This lid closes the camera bay on top of a small drone's foam fuselage and continues its skin; 3,000 are needed a year. With x forward and z up from the aircraft's datum, the opening runs from x -86 to 30, is 46 mm wide with 8 mm corners, and has a flat seat at z 97, while the skin around it crowns at z 106 at the rear and 109 at the front. Two screw bushes of 6 mm diameter, with 10 mm heads 1 mm thick, end at z 109 (x 19) and z 106 (x -75) and take the clamping force, a 9.8 mm antenna passes at x -24 and a 6.8 mm button at x -59, all on the centre line, and air suction reaches about 2 N. A plywood plate of 75.4 × 39.4 × 2 mm is glued to the lid's underside from x -65.7 to 9.7; it carries the antenna, its radio and the button, about 20 g with the plate itself.

The lid carries almost no load, since the bushes take the screws' pull and the plate with all it carries weighs only about 0.2 N, so it can be light foam like the skin it continues. I mould it in bead foam with its flat underside as the parting face.

It measures 115.4 × 45.4 mm at the seat, which leaves 0.3 mm all round. The sides lean in by 1 degree, so it leaves the mould and drops into the opening freely. The top follows the fuselage contour, which makes the lid about 9 mm thick at the rear and 12 mm at the front on the centre line, and about 5 and 8 mm at its sides.

The bush bores are 6.1 mm, a 0.05 mm bond line on the radius. Each opens to 10.4 mm from 1 mm below the bush's top, to sink its head. The antenna gets an 11 mm bore and the button 7.2 mm. All bores run straight up, the way the mould opens.

The part in build123d (millimetres):

```python
"""Top hatch."""

import functools
import math
from build123d import *

CUT = Mode.SUBTRACT
ON_BASE = (Align.CENTER, Align.CENTER, Align.MIN)
GLUE = 0.05  # bond line
SEAM = 0.3  # gap round a hatch
HULL = [
    (288, 2, 41, 43, 45, 0.55, 0.6), (284, 14, 33, 43, 50, 0.55, 0.6), (273, 27, 25, 44, 57, 0.55, 0.7),
    (250, 40, 17, 44, 74, 0.55, 0.8), (225, 47, 14, 45, 88, 0.6, 0.85), (200, 51, 13, 45, 97, 0.6, 0.9),
    (170, 54, 12, 46, 104, 0.6, 0.9), (130, 55, 12, 46, 109, 0.65, 0.9), (80, 55, 12, 47, 110, 0.7, 0.9),
    (0, 55, 13, 47, 109, 0.75, 0.9), (-90, 53, 15, 46, 106, 0.75, 0.9), (-170, 50, 17, 46, 100, 0.7, 0.9),
    (-260, 44, 19, 45, 91, 0.7, 0.9), (-365, 36, 20, 44, 81, 0.7, 0.9), (-445, 30, 20, 44, 71, 0.8, 0.9),
    (-492, 25, 20, 43, 64, 0.8, 0.85), (-510, 22, 21, 42, 62, 0.8, 0.8)]
LEAN_ABOVE, LEAN_BELOW, DRAFT = 9, 16, 2  # the sides lean in from the chine
LID_FRONT, LID_REAR, LID_HALF, LID_Z = 30, -86, 23, 97  # top hatch
THUMB_SCREWS = [(19, 109), (-75, 106)]  # x and seat
ANTENNA_X = -24
BUTTON_X = -59


def tan(degrees):
    return math.tan(math.radians(degrees))


def rod(start, end, d, mode=Mode.ADD):
    """A cylinder from point to point."""
    way = Vector(end) - Vector(start)
    with Locations(Plane(start, z_dir=way).location):
        Cylinder(d / 2, way.length, align=ON_BASE, mode=mode)


def even(rows, count):
    """Rows at even steps, on curves through the given ones that never overshoot them."""
    steps = [math.hypot(b[0] - a[0], max(abs(v - u) for u, v in zip(a[1:3], b[1:3]))) for a, b in zip(rows, rows[1:])]
    rates = [[(v - u) / h for u, v in zip(a, b)] for a, b, h in zip(rows, rows[1:], steps)]
    slopes = [rates[0], *([2 * p * q / (p + q) if p * q > 0 else 0 for p, q in zip(a, b)] for a, b in zip(rates, rates[1:])), rates[-1]]
    out = []
    for i in range(count):
        s, k = i * sum(steps) / (count - 1), 0
        while k < len(steps) - 1 and s > steps[k]:
            s, k = s - steps[k], k + 1
        t, h = s / steps[k], steps[k]
        out.append([(1 + 2 * t) * (1 - t) ** 2 * a + t * (1 - t) ** 2 * h * p + t * t * (3 - 2 * t) * b + t * t * (t - 1) * h * q
                    for a, b, p, q in zip(rows[k], rows[k + 1], slopes[k], slopes[k + 1])])
    return out


def hull_section(x, half, belly, chine, top, full_above, full_below, whole=False):
    """Two lobes that meet in the chine: the left side, begun just past the seam, or both sides."""
    edges, past = [], 0 if whole else 1
    for side in (1, -1)[:1 + whole]:
        widest = Vector(x, side * half, chine)
        for z, full, lean in ((top, full_above, LEAN_ABOVE), (belly, full_below, LEAN_BELOW)):
            seam = Vector(x, -past, z)
            corner = Vector(x, side * (half - abs(z - chine) * tan(lean)), z - math.copysign(half * tan(DRAFT), z - chine))
            edges.append(Edge.make_bezier(seam, seam + (corner - seam) * full, widest + (corner - widest) * full, widest))
    return Face(Wire(edges if whole else [*edges, Edge.make_line((x, -past, top), (x, -past, belly))]))


@functools.cache
def hull():
    with BuildPart() as body:
        loft([hull_section(*row, whole=True) for row in even(HULL, 44)])
    return body.part


with BuildPart() as hatch:
    with BuildSketch(Plane.XY.offset(LID_Z)):
        with Locations(((LID_FRONT + LID_REAR) / 2, 0)):
            RectangleRounded(LID_FRONT - LID_REAR - 2 * SEAM, 2 * (LID_HALF - SEAM), 8)
    extrude(amount=20, taper=1)
    add(hull(), mode=Mode.INTERSECT)
    for x, seat in THUMB_SCREWS:
        rod((x, 0, LID_Z), (x, 0, seat + 5), 6 + 2 * GLUE, CUT)
        rod((x, 0, seat - 1), (x, 0, seat + 5), 10.4, CUT)
    rod((ANTENNA_X, 0, LID_Z), (ANTENNA_X, 0, LID_Z + 20), 11, CUT)
    rod((BUTTON_X, 0, LID_Z), (BUTTON_X, 0, LID_Z + 20), 7.2, CUT)

result = hatch.part
```
